Design the lower plate of a suction fan's housing. Datum: the fan's axis, seen from above.

- Wall: 2 mm aluminium sheet stands on the plate and is joined airtight. Its outer face runs through (140, −39), (140, 158) R138, (−180, 158) R163, (−180, −205) R183, (323, −205) R78 and (323, −39) R78.
- Wheel: 250 mm in diameter. It leaves downward through your plate together with its motor, on a round carrier of 292 mm with six M5 screws on a 274 mm circle. The screws come from below, where nobody can hold a nut.
- Outlet: a tube of 150 mm outside and 146 mm inside, below (240, −122).

The motor, wheel and carrier weigh about 6 kg; the pressure is 3 kPa. Dust-free but damp air. 60 a year.

The plate closes the housing and carries the motor, so it should be flat, weldable and light: 3 mm 5052 aluminium, laser-cut. Its outline follows the wall 7 mm further out, which leaves a ledge for a fillet weld all round.

The central hole is 254 mm, so the wheel drops out with 2 mm to spare on every side. Six 7 mm holes take M5 rivet nuts for the carrier. They begin at 30° and not at 0°, because there the wall stands 138 to 140 mm from the axis, right over the screw circle. Between a nut's hole and the opening 6.5 mm of metal remain.

The outlet hole is 146 mm, the tube's bore, so the tube butts against the plate and no step stands in the air.

The part in FreeCAD (millimetres):

```python
"""Scroll floor."""

import math
import FreeCAD as App
import Part
from FreeCAD import Vector

RIVET_NUT_D = 7
SPIGOT_WALL = 2
IMPELLER_R = 125
SCROLL_RADII = (140, 158, 180, 205)
SCROLL_T = 3
FAN_PLATE_CIRCLE = 274
OUTLET = (240, -122)
OUTLET_D = 150


def sin(degrees):
    return math.sin(math.radians(degrees))


def cos(degrees):
    return math.cos(math.radians(degrees))


def tan(degrees):
    return math.tan(math.radians(degrees))


def circle_of(diameter, count, start=45):
    return [(diameter / 2 * cos(start + 360 * k / count), diameter / 2 * sin(start + 360 * k / count)) for k in range(count)]


def outline(corners):
    """A closed face through corners (u, v) or (u, v, radius)."""
    points, rounds = [Vector(c[0], c[1], 0) for c in corners], []
    for k, (point, corner) in enumerate(zip(points, corners)):
        radius = corner[2] if len(corner) > 2 else 0
        back, on = (points[k - 1] - point).normalize(), (points[(k + 1) % len(points)] - point).normalize()
        half = math.degrees(back.getAngle(on)) / 2
        crown = point + (back + on).normalize() * (radius / sin(half) - radius) if radius else None
        rounds.append((point + back * (radius / tan(half)), crown, point + on * (radius / tan(half))))
    edges = []
    for (start, crown, end), following in zip(rounds, rounds[1:] + rounds[:1]):
        if crown is not None:
            edges.append(Part.Arc(start, crown, end).toShape())
        if (following[0] - end).Length > 1e-6:
            edges.append(Part.LineSegment(end, following[0]).toShape())
    return Part.Face(Part.Wire(edges))


def plate(corners, thickness, *bores):
    """A flat blank with holes (diameter, points)."""
    blank = outline(corners).extrude(Vector(0, 0, thickness))
    for diameter, points in bores:
        for x, y in points:
            blank = blank.cut(Part.makeCylinder(diameter / 2, thickness + 2, Vector(x, y, -1)))
    return blank


FAN_PLATE_SCREWS = circle_of(FAN_PLATE_CIRCLE, 6, 30)


def scroll_line(grow):
    """The outer face of the scroll's wall, from the tongue round the wheel and round the outlet."""
    right, rear, left, front = (r + grow for r in SCROLL_RADII)
    round_outlet = front + OUTLET[1]
    end, tongue = OUTLET[0] + round_outlet, OUTLET[1] + round_outlet
    return [(right, tongue), (right, rear, right - 2), (-left, rear, rear + 5), (-left, -front, left + 3), (end, -front, round_outlet - 5),
            (end, tongue, round_outlet - 5)]


result = plate(scroll_line(7), SCROLL_T, (2 * IMPELLER_R + 4, [(0, 0)]), (OUTLET_D - 2 * SPIGOT_WALL, [OUTLET]), (RIVET_NUT_D, FAN_PLATE_SCREWS))
Part.show(result)
```
